- Body of a laser scanning head: it holds two mirror motors square to each other and to the beam.
- Datum: where the beam enters the rear face; X left, Y forward, Z down.
- Mirror centres: (0, 31, 0), which turns the beam to +X, and (10, 31, 0), which turns it down.
- Motors: 14 mm bodies, 27 mm long, starting 12 mm from the mirror; one above, one in front. Flanges, 27 × 16 × 3 mm with 4 mm of tail behind, take two M2.5, 20 mm apart, and are turned to align.
- Mirrors: 13 × 9 and 13 × 16 mm, swinging ±8°.
- Rear: spigot 18 × 6 mm on the beam; two M4 screws at X = 28.5, Z = -12 and 3, driven from the front.
- Below, at Z = 22: lens plate with a collar 48 × 11.5 mm on (10, 31).
- Driver card 52 × 22 × 6 mm, on two M2 screws 44 mm apart; M12 plug on the +X side.
- Rides half a metre from the wrist. Dusty. 200 a year.

Both motor seats, the spigot's bore and the lens collar's seat must agree closely, so I mill them in one solid block of 6061. It also carries away the motors' heat. The block is 74 × 79 × 61 mm.

The upper motor's flange lies 12 + 27 = 39 mm above the beam. I make that the block's top face, so the seat needs no pocket. The front motor's seat is 9 mm inside the front face, and a flat plate can close it.

The mirrors swing in a 32 mm round chamber bored from below. Their farthest corners sweep about 12 mm from its centre, against 16 available.

Behind the front wall a bay 17 mm deep takes the driver card, and its 7 mm side wall takes the plug. The front pocket opens into the bay for the leads. The two M4 heads sit deep, 10 mm from the rear face, so short screws reach the holder.

The part in build123d (millimetres):

```python
"""Scan housing.

x, f and d run left, forward and down, like the brief's X, Y and Z, but from the wrist's centre:
the brief's datum, where the beam enters the rear face, lies at (-10, 498, 110).
"""

import math
from functools import cache
from build123d import *

LEAD_IN = 0.5
PITCHES = {2: 0.4, 2.5: 0.45, 3: 0.5, 4: 0.7, 5: 0.8, 6: 1, 8: 1.25, 10: 1.5, 12: 1.75, 16: 2}
TAP_DRILL = {2: 1.6, 2.5: 2.05, 3: 2.5, 4: 3.3, 5: 4.2, 6: 5, 8: 6.8, 10: 8.5, 12: 10.2, 16: 14}
CLEAR = {2: 2.4, 2.5: 2.9, 3: 3.4, 4: 4.5, 5: 5.5, 6: 6.6, 8: 9, 10: 11, 12: 13.5, 16: 18}
COUNTERBORE = {2.5: 5, 3: 6, 4: 8, 5: 10, 6: 11, 8: 15, 10: 18}
DRILL_POINT = 118
HOLDER_TO = 498
HEAD_TO = 580
HEAD_W = 74
HEAD_TOP = 68
HEAD_LOW = 132
BEAM_D, BEAM_X, BEAM_F = 110, -10, 529  # the beam's height, its side on the way in, and where it leaves
HEAD_FRONT_T = 3
HEAD_LID_T = 3
HEAD_WALL = 7
HEAD_SCREWS = [(18.5, 98), (18.5, 113)]
OPTIC_D = 18
HOLDER_SPIGOT = 6
GALVO_D = 14
GALVO_L = 27
GALVO_REACH = 12
GALVO_SCREWS = [(-10, 0), (10, 0)]
GALVO_POCKET = (22, 76, 126)
CHAMBER_D, CHAMBER_X, CHAMBER_TOP, BAY_LOW, BAY_FROM = 32, -4, 100, 88, 539
CARD_F = 556
CARD_HOLES = 44
SCAN_PLUG_AT = (555, 79.5)
LENS_COLLAR = (48, 11.5)


def tan(a):
    return math.tan(math.radians(a))


def corners(w, h, at=(0, 0)):
    return [(at[0] + a * w / 2, at[1] + b * h / 2) for a, b in ((1, 1), (-1, 1), (-1, -1), (1, -1))]


def mirrored(points):
    return [(x, -y) for x, y in points]


def face_at(origin, out, x=None):
    """The plane of a face, with its normal out of the metal."""
    return Plane(origin, x_dir=x or ((0, 1, 0) if out[0] else (1, 0, 0)), z_dir=out)


def outline(points, discs=(), blend=0):
    """A face through points (x, y, corner radius), joined to discs (x, y, r) by a blend."""
    if sum(a[0] * b[1] - a[1] * b[0] for a, b in zip(points, [*points[1:], points[0]])) < 0:
        points = points[::-1]
    with BuildSketch(mode=Mode.PRIVATE) as shape:
        Polygon(*[p[:2] for p in points], align=None)
        for x, y, r in (p for p in points if len(p) > 2 and p[2]):
            fillet(shape.vertices().sort_by_distance((x, y, 0))[0], r)
        for x, y, r in discs:
            inward = shape.face().center() - Vector(x, y)
            with Locations(Location((x, y), math.degrees(math.atan2(inward.Y, inward.X)))):
                Circle(r)
        if blend:
            ways = lambda v: [e.tangent_at(Vector(v)) for e in shape.edges() if e.distance_to(v) < 1e-5]
            fillet([v for v in shape.vertices() if len(w := ways(v)) == 2 and abs(w[0].dot(w[1])) < 0.9999
                    and any(abs(math.hypot(v.X - x, v.Y - y) - r) < 1e-4 for x, y, r in discs)], blend)
    return shape.face()


def oblong(x0, x1, y0, y1, r):
    return outline([(x0, y0, r), (x1, y0, r), (x1, y1, r), (x0, y1, r)])


def prism(face, plane, height, taper=0, mode=Mode.ADD):
    """Extrudes a face from a plane, narrowing by the taper."""
    return extrude(plane * face, abs(height), dir=plane.z_dir * math.copysign(1, height), taper=taper, mode=mode)


def turned(points, plane=Plane.XY, mode=Mode.ADD):
    """Revolves a profile (r, z, corner radius) about the plane's normal."""
    side = Plane(plane.origin, x_dir=plane.x_dir, z_dir=-plane.y_dir)
    return revolve(side * outline(points), Axis(plane.origin, plane.z_dir), mode=mode)


def cut(tool, plane, points):
    add([plane * Pos(*at) * tool for at in points], mode=Mode.SUBTRACT)


def point_length(d):
    return d / 2 / tan(DRILL_POINT / 2)


def sunk(plane, points, d, depth, above=0):
    """Flat-bottomed holes."""
    cut(turned([(0, above), (d / 2, above), (d / 2, -depth), (0, -depth)], mode=Mode.PRIVATE), plane, points)


def tap_drill_depth(m, depth):
    return depth + 2 * PITCHES[m]


def tapped(plane, points, m, depth):
    """Blind threads, drilled two pitches deeper."""
    r, end = TAP_DRILL[m] / 2, tap_drill_depth(m, depth)
    cut(turned([(0, 0), (m / 2, 0), (m / 2, -depth), (r, -depth), (r, -end), (0, -end - point_length(2 * r))], mode=Mode.PRIVATE), plane, points)


def counterbored(plane, points, m, sink, depth, above=0):
    sunk(plane, points, CLEAR[m], depth)
    sunk(plane, points, COUNTERBORE[m], sink, above)


def bored(plane, d, depth, at=(0, 0), lead=LEAD_IN):
    """A seat with a lead-in."""
    r = d / 2
    cut(turned([(0, 0), (r + lead, 0), (r, -lead), (r, -depth), (0, -depth)], mode=Mode.PRIVATE), plane, [at])


def level(z, up=1):
    return face_at((0, 0, z), (0, 0, up))


def ahead(f, way=1):
    """A plane across the beam; its x is x and its y is d when it looks back."""
    return face_at((0, f, 0), (0, way, 0))


def across(points, way):
    return [(x, -way * d) for x, d in points]


HEAD_FRONT, BAY_TOP = HEAD_TO - HEAD_FRONT_T, HEAD_TOP + HEAD_LID_T
HEAD_MID = (HOLDER_TO + HEAD_FRONT) / 2
HEAD_CORNERS = corners(HEAD_W - 8, HEAD_FRONT - HOLDER_TO - 8, (0, HEAD_MID))
FRONT_SCREWS = corners(HEAD_W - 8, 30, (0, (BAY_TOP + HEAD_LOW) / 2))
CARD_SCREWS = [(side * CARD_HOLES / 2, CARD_F) for side in (-1, 1)]
X_GALVO_SEAT = face_at((BEAM_X, BEAM_F, BEAM_D - GALVO_REACH - GALVO_L), (0, 0, -1))
Y_GALVO_SEAT = face_at((0, BEAM_F + GALVO_REACH + GALVO_L, BEAM_D), (0, 1, 0), (0, 0, 1))
SCAN_PLUG_FACE = face_at((HEAD_W / 2, *SCAN_PLUG_AT), (1, 0, 0))
HEAD_SCREW_SEAT = 10


def driver_bay():
    return oblong(HEAD_WALL - HEAD_W / 2, HEAD_W / 2 - HEAD_WALL, BAY_FROM, HEAD_FRONT - HEAD_WALL + 1, 6)


def galvo_pocket():
    """In the front face; its upper end opens into the bay, for the leads."""
    w, top, low = GALVO_POCKET
    return oblong(-w / 2, w / 2, -low, -top, 6)


@cache
def make_scan_housing():
    top, low, rear, front = level(BAY_TOP, -1), level(HEAD_LOW), ahead(HOLDER_TO, -1), ahead(HEAD_FRONT)
    with BuildPart() as housing:
        prism(oblong(-HEAD_W / 2, HEAD_W / 2, HOLDER_TO, HEAD_FRONT, 0), level(BAY_TOP), HEAD_LOW - BAY_TOP)
        prism(driver_bay(), level(BAY_TOP), BAY_LOW - BAY_TOP, mode=Mode.SUBTRACT)
        sunk(low, [(CHAMBER_X, BEAM_F)], CHAMBER_D, HEAD_LOW - CHAMBER_TOP)
        bored(low, LENS_COLLAR[0], LENS_COLLAR[1] + 0.5, (0, BEAM_F))
        prism(galvo_pocket(), front, Y_GALVO_SEAT.origin.Y - HEAD_FRONT, mode=Mode.SUBTRACT)
        for seat in (X_GALVO_SEAT, Y_GALVO_SEAT):
            bored(seat, GALVO_D, GALVO_L + 3)
            tapped(seat, GALVO_SCREWS, 2.5, 7)
        sunk(rear, [(BEAM_X, BEAM_D)], 10, BEAM_F - HOLDER_TO - 8)
        bored(rear, OPTIC_D, HOLDER_SPIGOT + 1, (BEAM_X, BEAM_D))
        counterbored(front, across(HEAD_SCREWS, 1), 4, HEAD_FRONT - HOLDER_TO - HEAD_SCREW_SEAT, HEAD_FRONT - HOLDER_TO)
        tapped(top, mirrored(HEAD_CORNERS), 3, 7)
        tapped(low, HEAD_CORNERS, 3, 7)
        tapped(front, across(FRONT_SCREWS, 1), 3, 7)
        tapped(level(BAY_LOW, -1), mirrored(CARD_SCREWS), 2, 4)
        sunk(SCAN_PLUG_FACE, [(0, 0)], 12, HEAD_WALL + 1)
    return housing.part


result = make_scan_housing()
```
